- Sets the heat of one place on a six-place laboratory heater; gloved fingers turn it 300° and must see where it points.
- Datum: the panel's face. A steel spindle of 6 mm, with a flat that leaves 4.6 mm, ends 16 mm above it. At "off" the flat faces up the panel.
- A barbed spring clip, 0.3 mm thick and 5 mm long, grips the spindle's last 5 mm and bites into the knob.
- Under the knob: a dial 1 mm thick; on it a nut 14 mm across flats, up to 3.5 mm; a 10 mm bush up to 4 mm.
- The dial's marks begin at radius 17 mm.
- Leaving "off" takes 0.12 N m.
- The control behind it is at 230 V, so the knob must insulate and resist flame.
- Wiped with ethanol. Yearly need: 1,800.

Flame-retardant PA6 insulates the user from the steel spindle and stands ethanol. At 1,800 a year the knob is injection moulded, with 1.5 to 2° of draft on the grip and its pockets.

A bar across a 31 mm disc gives the fingers about 27 mm of length, so 0.12 N m asks for 120 / 27 = 4.4 N at each end. One end narrows to a pointer. The bore's flat faces that end, so the knob goes on only one way round and points up at off.

The disc is hollow underneath and hides the nut. Its hub stops 4.5 mm above the panel, 0.5 mm clear of the bush.

Only the top 5 mm of the bore fits the clip closely. Below that it is opened out to a slight cone, which guides the spindle in. Two pockets in the grip, one each side of the bore, take out the thick plastic that would otherwise sink as it cools.

The model, in build123d:

```python
"""Knob. z = 0 is the underside of the disc's rim, 2 mm above the panel's face; +z points away from the panel, +y up it at off."""

from math import acos, hypot, sin, sqrt, tan
from build123d import *

KNOB_D, KNOB_H, KNOB_DISC, KNOB_WALL, KNOB_Z = 31, 17, 6, 2, 2
KNOB_SEAT, KNOB_SPRING_T, KNOB_HUB_Z = 5, 0.3, 2.5
SPINDLE_D = 6
SPINDLE_FLAT = 4.6
SPINDLE_TOP = 16
UP = (Align.CENTER, Align.CENTER, Align.MIN)


def rounded(points):
    """Turns each corner (u, v, radius) into a line and an arc (u, v, u on the way, v on the way)."""
    out = []
    for i, p in enumerate(points):
        if len(p) != 3:
            out.append(p)
            continue
        at = Vector(p[:2])
        a, b = ((Vector(points[k % len(points)][:2]) - at).normalized() for k in (i - 1, i + 1))
        half = acos(a.dot(b)) / 2
        start, end, mid = at + a * (p[2] / tan(half)), at + b * (p[2] / tan(half)), at + (a + b).normalized() * (p[2] / sin(half) - p[2])
        out += [(start.X, start.Y), (end.X, end.Y, mid.X, mid.Y)]
    return out


def outline(points, plane=Plane.XZ):
    """The face inside a closed row of points, corners and arcs."""
    points = rounded(points)
    edges = [Edge.make_three_point_arc(a[:2], b[2:], b[:2]) if len(b) == 4 else Edge.make_line(a[:2], b)
             for a, b in zip(points, points[1:] + points[:1]) if hypot(a[0] - b[0], a[1] - b[1]) > 1e-6]
    return plane * Face(Wire(edges))


def turned(profile, mode=Mode.ADD):
    """Revolves a profile of (r, z), closed along the axis."""
    return revolve(outline([(0, profile[0][1]), *profile, (0, profile[-1][1])]), Axis.Z, mode=mode)


def flatted(r, flat):
    """A circle with a flat toward +y."""
    half = sqrt(r ** 2 - flat ** 2)
    return outline([(half, flat), (-half, flat), (half, flat, 0, -r)], Plane.XY)


def spindle_section(more):
    """The flatted 6 mm spindle, larger all round by more."""
    return flatted(SPINDLE_D / 2 + more, SPINDLE_FLAT - SPINDLE_D / 2 + more)


r, ceiling, bore = KNOB_D / 2, KNOB_DISC - KNOB_WALL, SPINDLE_D / 2 + KNOB_SPRING_T
with BuildPart() as part:
    with BuildSketch(Plane.XY.offset(ceiling)):
        Polygon((-5.5, -13.5), (5.5, -13.5), (5.5, 7), (2.8, 14.6), (-2.8, 14.6), (-5.5, 7), align=None)
    extrude(amount=KNOB_H, taper=2)
    fillet(part.edges().filter_by(lambda e: e.length > KNOB_H and abs((e % 0).Z) > 0.9), 2)
    with BuildSketch(Plane.YZ), Locations((0, KNOB_H - 50)):
        Circle(50)
    extrude(amount=r, both=True, mode=Mode.INTERSECT)
    fillet(part.faces().sort_by(Axis.Z)[-1].edges(), 0.8)
    turned([(r, 0), (r - 0.2, KNOB_DISC, 1), (0, KNOB_DISC)])
    turned([(r - KNOB_WALL + 0.3, 0), (r - KNOB_WALL + 0.2, ceiling), (5.1, ceiling), (5, KNOB_HUB_Z)], Mode.SUBTRACT)
    with BuildSketch(Plane.XY.offset(ceiling)), GridLocations(0, 16.5, 1, 2):
        Rectangle(5.5, 6)
    extrude(amount=KNOB_H - ceiling - 3.5, taper=1.5, mode=Mode.SUBTRACT)
    extrude(spindle_section(KNOB_SPRING_T), SPINDLE_TOP - KNOB_Z, mode=Mode.SUBTRACT)
    Cone(bore + 0.25, bore + 0.05, SPINDLE_TOP - KNOB_Z - KNOB_SEAT, align=UP, mode=Mode.SUBTRACT)

result = part.part
```
